The front deck of a spraying drone carries electronics that need a removable cover against spray, dust and sun. Take x across and y to the rear from the aircraft's middle, and z up from the lower deck's top. An upper deck of the same outline, its top at z = 52.5, carries the modules. Both decks end at y = -293 in front and are 432 mm wide near y = -166; the cover may reach back to y = -124, where the tank begins. Modules stand up to z = 87 near (0, -240). Two satellite antennas, 27 mm thick, rise to z = 135 at (±116, -185) and must see the sky. Three arm tubes with 54 mm rings leave at z = 25: one straight forward, two at 21 degrees forward of sideways through (±199, -225). M3 screw points lie at z = 5 near (±94, -269) and (±213, -146). It meets only wind and handling; 600 are needed a year.

The antennas rule out metal, the sun rules out plain ABS, and 600 a year is too few for an injection mould of this size. So I thermoform ASA to 2.2 mm and trim it by milling.

The walls lean 3 degrees and the edges are rounded by 8 mm, so the shell leaves its tool without undercuts. It stands about 7 mm outside the lower deck and hangs over its edge, so water drips off outside. It is 447 mm wide. At the upper deck the leaning wall leaves about 1.8 mm in front and 1.1 mm at its rear ends. A formed shell can be out by 0.5 mm, and an outline 1 mm smaller all round would leave only 0.8 and 0.1 mm, so it might bind there. The screw points have to follow the wall: I ask the lower deck's designer to move the front pair 1 mm forward and the rear pair 1.2 mm outward along x.

Two towers cover the antennas, with about 11 mm of air above them, and run into the roof in 4 mm radii. Three arches, 56 mm wide and open at the bottom, clear the tubes' rings by 1 mm, so the cover lifts straight up with the arms in place. The front arch's cut starts at y = -294, 0.7 mm behind the wall's inside at the arch's top; with the wall 1 mm further in, it would stop up to 0.3 mm short and leave a film there. Four 3.4 mm holes near the lower edge take the screws, square to the leaning wall. The back is trimmed off open at y = -128, so it needs a separate wall there.

The model, in CadQuery:

```python
"""Canopy. Z = 0 is the ground; the lower deck's top, where the brief's z starts, is at Z = 613."""

import math
import cadquery as cq

ARM_Z = 638                                    # the plane of the six arms; a centre arm's lamp swings 26 clear of the floor
SIDE_X, SIDE_Y, SIDE_SWEEP = 271, 252, 21      # a side arm's hinge, and its angle from the cross axis
CENTRE_Y = 398                                 # a centre arm's hinge
CLEAR = {3: 3.4, 4: 4.5, 5: 5.5, 6: 6.6}       # clearance holes
PLATE_T, DECK_GAP = 2.5, 50
LOWER_Z = ARM_Z - DECK_GAP / 2 - PLATE_T
LOWER_TOP = LOWER_Z + PLATE_T
SIDE_GROMMET, CENTRE_GROMMET = -83, -104
GROMMET_LENGTH = 15
CANOPY_T, CANOPY_DRAFT, CANOPY_Z, CANOPY_BACK, CANOPY_R = 2.2, 3, LOWER_Z - 3, -128, 8
CANOPY_CORNERS = [(50.4, -300, 29), (78.4, -270, 24), (184.7, -270, 25), (225.2, -165, 15), (174.2, -80, 0)]  # the leaning wall clears the upper deck by at least 1.1
CROWN_X = (0, 40, 80, 120, 170, 250)
CROWN_ROWS = [(-320, (700, 695, 681, 675, 672, 666)), (-215, (718, 713, 697, 688, 684, 676)), (-70, (735, 730, 714, 700, 697, 689))]
TOWER_AT = (116, -185)
TOWER_PROFILE = [(36, 675), (27, 721), (23, 726), (18.5, 761)]  # radius, height
ARCH_D, TOWER_BLEND = 56, 4
BLOCK_H = 10
BLOCK_OFFSET = 4
FRONT_BLOCK_X = 94

# the front arms: hinge in plan, the way the arm points in flight, and its grommet
ARMS = [
    ((0, -CENTRE_Y), -90, CENTRE_GROMMET),
    ((SIDE_X, -SIDE_Y), -SIDE_SWEEP, SIDE_GROMMET),
    ((-SIDE_X, -SIDE_Y), 180 + SIDE_SWEEP, SIDE_GROMMET),
]


def tan(degrees):
    return math.tan(math.radians(degrees))


def outline(points):
    """A sketch from corners (u, v) or (u, v, radius)."""
    sketch = cq.Sketch().polygon([p[:2] for p in points + points[:1]])
    for p in points:
        if len(p) > 2 and p[2]:
            sketch = sketch.reset().vertices(cq.selectors.NearestToPointSelector((p[0], p[1], 0))).fillet(p[2])
    return sketch.reset()


def both_sides(half):
    """Corners of the right half, and their mirror images."""
    return half + [(-p[0], *p[1:]) for p in reversed(half)]


def wall_place(a, b, along):
    """On the canopy's inner wall between two corners: X along the wall, Y inward, on top of the lower deck."""
    inset = CANOPY_T + (LOWER_TOP + BLOCK_H / 2 - CANOPY_Z) * tan(CANOPY_DRAFT)
    angle = math.degrees(math.atan2(b[1] - a[1], b[0] - a[0]))
    return cq.Location((a[0], a[1], LOWER_TOP), (0, 0, 1), angle) * cq.Location((along, inset, 0))


RIM = both_sides(CANOPY_CORNERS)
BLOCKS = [wall_place(RIM[1], RIM[2], FRONT_BLOCK_X - RIM[1][0] + BLOCK_OFFSET), wall_place(RIM[7], RIM[8], RIM[2][0] - FRONT_BLOCK_X + BLOCK_OFFSET),
          wall_place(RIM[3], RIM[4], 22 + BLOCK_OFFSET), wall_place(RIM[5], RIM[6], math.dist(RIM[5][:2], RIM[6][:2]) - 22 + BLOCK_OFFSET)]
CANOPY_SCREW = cq.Location((-BLOCK_OFFSET, 0, BLOCK_H / 2), (1, 0, 0), 90 - CANOPY_DRAFT)  # in a block's frame, Z out through the wall
TOWERS = [(-TOWER_AT[0], TOWER_AT[1]), TOWER_AT]


def inset(points, wall):
    """Corners of an anticlockwise outline moved in by wall, their radii following."""
    moved = []
    for before, p, after in zip(points[-1:] + points[:-1], points, points[1:] + points[:1]):
        a = cq.Vector(p[0] - before[0], p[1] - before[1]).normalized()
        b = cq.Vector(after[0] - p[0], after[1] - p[1]).normalized()
        shift = cq.Vector(-a.y - b.y, a.x + b.x) * (wall / (1 + a.dot(b)))
        radius = p[2] - math.copysign(wall, a.cross(b).z) if len(p) > 2 and p[2] else 0
        moved.append((p[0] + shift.x, p[1] + shift.y, radius))
    return moved


def canopy_body(wall=0, below=0):
    """The canopy's outside, or with wall its inside; it runs on behind the trim line, and by below under the rim."""
    sections = []
    for y, heights in CROWN_ROWS:
        right = [(x, z - wall) for x, z in zip(CROWN_X, heights)]
        ridge = [(-x, z) for x, z in right[:0:-1]] + right
        sections.append(
            cq.Workplane("XZ", origin=(0, y, 0))
            .spline(ridge)
            .lineTo(CROWN_X[-1], CANOPY_Z - 60)
            .lineTo(-CROWN_X[-1], CANOPY_Z - 60)
            .close()
            .val()
        )
    crown = cq.Solid.makeLoft(sections)

    body = (
        cq.Workplane("XY", origin=(0, 0, CANOPY_Z - below))
        .placeSketch(outline(inset(RIM, wall - below * tan(CANOPY_DRAFT))))
        .extrude(140 + below, taper=CANOPY_DRAFT)
        .intersect(cq.Workplane(obj=crown))
        .faces(">Z")
        .edges()
        .filter(lambda e: e.Center().y < RIM[4][1] - 15)
        .fillet(CANOPY_R - wall)
    )

    (r0, z0), (r1, z1), (r2, z2), (r3, z3) = TOWER_PROFILE
    tower = outline(inset([(-wall, z0), (r0, z0), (r1, z1, 5), (r2, z2, 2), (r3, z3, 5), (-wall, z3)], wall))
    for x, y in TOWERS:
        body = body.union(
            cq.Workplane("XZ", origin=(x, y, 0)).placeSketch(tower).revolve(360, (0, 0, 0), (0, 1, 0))
        )

    # the seams between the towers and the crown
    return (
        body.edges()
        .filter(
            lambda e: e.geomType() not in ("LINE", "CIRCLE")
            and any(math.dist(e.Center().toTuple()[:2], at) < r0 for at in TOWERS)
        )
        .fillet(TOWER_BLEND + wall)
    )


canopy = canopy_body().cut(canopy_body(CANOPY_T, 1))

# trim the back
canopy = canopy.cut(
    cq.Workplane("XZ", origin=(0, CANOPY_BACK, CANOPY_Z)).rect(1000, 1000).extrude(-100)
)

# arches over the arms
for (x, y), yaw, grommet in ARMS:
    c, s = math.cos(math.radians(yaw)), math.sin(math.radians(yaw))
    arch = (
        cq.Workplane(cq.Plane(origin=(x, y, ARM_Z), xDir=(-s, c, 0), normal=(c, s, 0)))
        .workplane(offset=grommet)
        .center(0, -ARCH_D)
        .slot2D(3 * ARCH_D, ARCH_D, 90)
        .extrude(GROMMET_LENGTH)
    )
    canopy = canopy.cut(arch)

# screw holes
screw_hole = cq.Workplane("XY").cylinder(8, CLEAR[3] / 2).val()
for block in BLOCKS:
    canopy = canopy.cut(cq.Workplane(obj=screw_hole.moved(block * CANOPY_SCREW)))

result = canopy
```
